In this brake a steel ring is drawn against a magnet and stops the shaft by friction.
- Magnet face: poles from 125 to 150 and from 237 to 250 mm across, friction lining between. The flux is about 9.5 mWb, the friction force up to 5.7 kN.
- A flat ring spring lies on the back, the datum. Four rivets on a 210 circle, 90° apart, hold it: shank 12.2, with a 90° head that begins 5.6 from the datum, reaches 20 across and ends at 10. When new, heads lie at least 1 mm below the friction face.
- Midway between them, four other rivets have tails 18 across and 4.5 high on the spring. A press must reach these from the friction side, and they must move freely.
- The face gets hot but must stay flat.
- It must keep little magnetism.
- Make 2,000 a year.

The ring covers both poles, 250 by 125. I make it 11.5 thick, which puts the rivet heads 1.5 mm below the friction face. At radius 75, less four slots, it has 2π x 75 x 11.5 - 460 = 4,960 mm², so the flux stays near 1.9 T.

A plain ring heated on one face would dish. Four slots from the bore to radius 102 and four from the rim to radius 85 let it grow, and they cut eddy currents too. They lie midway between the rivet positions, are 10 wide with round ends, and leave over 22 mm of steel beyond each end. The rivets sit in 24 mm countersinks. Four plain 22 mm holes take the other tails and the press tool.

Laser cutting makes slots and outline in one go from S235 plate. Then the ring is annealed, faced on both sides, drilled and phosphated. I leave it unhardened, for flatness and low remanence.

The model, in OpenSCAD:

```openscad
// Armature.

$fn = 192;

DISC_D = 250;
ARMATURE_ID = 125;
ARMATURE_T = 11.5;
SLOTS = 4;  // from the bore, and as many from the rim
SLOT_W = 10;
SLOT_MOUTH_R = 3;
INNER_SLOT_END = 102;  // radii
OUTER_SLOT_END = 85;
RIVETS = 4;
RIVET_CIRCLE = 210;
RIVET_PITCH = 180 / RIVETS;
RIVET_HOLE = 12.2;
TAIL_ROOM = 22;
SINK_D = 24;
eps = 0.01;

module polar(radius, count, start = 0) {
    for (i = [0 : count - 1])
        rotate(start + i * 360 / count)
            translate([radius, 0])
                children();
}

module slot(length, width) {
    hull()
        for (side = [-1, 1])
            translate([side * (length - width) / 2, 0])
                circle(d = width);
}

module armature_outline() {
    // round the slot mouths
    offset(r = SLOT_MOUTH_R) offset(delta = -SLOT_MOUTH_R)
        difference() {
            circle(d = DISC_D);
            circle(d = ARMATURE_ID);
            polar(ARMATURE_ID / 2, SLOTS, -RIVET_PITCH / 2)
                slot(2 * INNER_SLOT_END - ARMATURE_ID, SLOT_W);
            polar(DISC_D / 2, SLOTS, RIVET_PITCH / 2)
                slot(DISC_D - 2 * OUTER_SLOT_END, SLOT_W);
        }
}

module rivet_hole() {
    sink_depth = (SINK_D - RIVET_HOLE) / 2;  // 90 degree countersink
    translate([0, 0, -eps])
        cylinder(d = RIVET_HOLE, h = ARMATURE_T + 2 * eps);
    translate([0, 0, ARMATURE_T - sink_depth])
        cylinder(r1 = RIVET_HOLE / 2, r2 = SINK_D / 2 + eps, h = sink_depth + eps);
}

module armature() {
    difference() {
        linear_extrude(ARMATURE_T) armature_outline();
        polar(RIVET_CIRCLE / 2, RIVETS)
            rivet_hole();
        polar(RIVET_CIRCLE / 2, RIVETS, RIVET_PITCH)
            translate([0, 0, -eps])
                cylinder(d = TAIL_ROOM, h = ARMATURE_T + 2 * eps);
    }
}

armature();
```
